- Seals the two flat seams of a small actuator housing against jets and mud (IP65). One design should serve both seams: 40,000 a year.
- With the housing closed, the faces stand 0.8 mm apart.
- Upper seam: faces 63 x 29 mm outside, round a locating lip of 60 x 26 mm.
- Lower seam: faces 63.65 x 29.65 mm outside, round a lip of 60.45 x 26.45 mm.
- The lips' corners have a radius of 0.8 mm.
- Only four corner screws, 55.6 mm apart lengthwise, clamp the covers. The seal may push back with no more than 0.5 N/mm, or the covers bow.

Low push-back matters as much as sealing, so this is a soft silicone cord, 40 Shore A, and not a flat sheet. The section is an oval, 1.35 mm wide and 1.1 mm high. It touches on a narrow line first and has room to spread sideways. Closing to 0.8 mm squeezes it by 0.3 / 1.1 = 27 per cent, at about 0.45 N/mm.

The ring is 60.5 x 26.5 mm inside, so it just passes over the larger lip and lies loosely round the smaller one. Outside it is 63.2 x 29.2 mm: 0.1 mm proud of the upper seam and slightly back from the edge of the lower.

It is compression moulded and parted at half its height, which puts the flash on the inner and outer edges, away from the sealing faces.

CAD program (build123d, mm):

```python
"""Gasket."""

from build123d import *

LENGTH = 63
WIDTH = 29
INNER_R = 0.5
GASKET_W, GASKET_T, GASKET_PROUD = 1.35, 1.1, 0.1  # free oval cord of 40 Shore A, which pushes back with 0.45 N a mm

length, width = (size + 2 * GASKET_PROUD - GASKET_W for size in (LENGTH, WIDTH))
with BuildPart() as gasket:
    with BuildSketch(mode=Mode.PRIVATE) as middle:
        RectangleRounded(length, width, INNER_R + GASKET_W / 2)
    with BuildSketch(Plane.YZ):
        with Locations((width / 2, 0)):
            Ellipse(GASKET_W / 2, GASKET_T / 2)
    sweep(path=middle.wire())

result = gasket.part
```
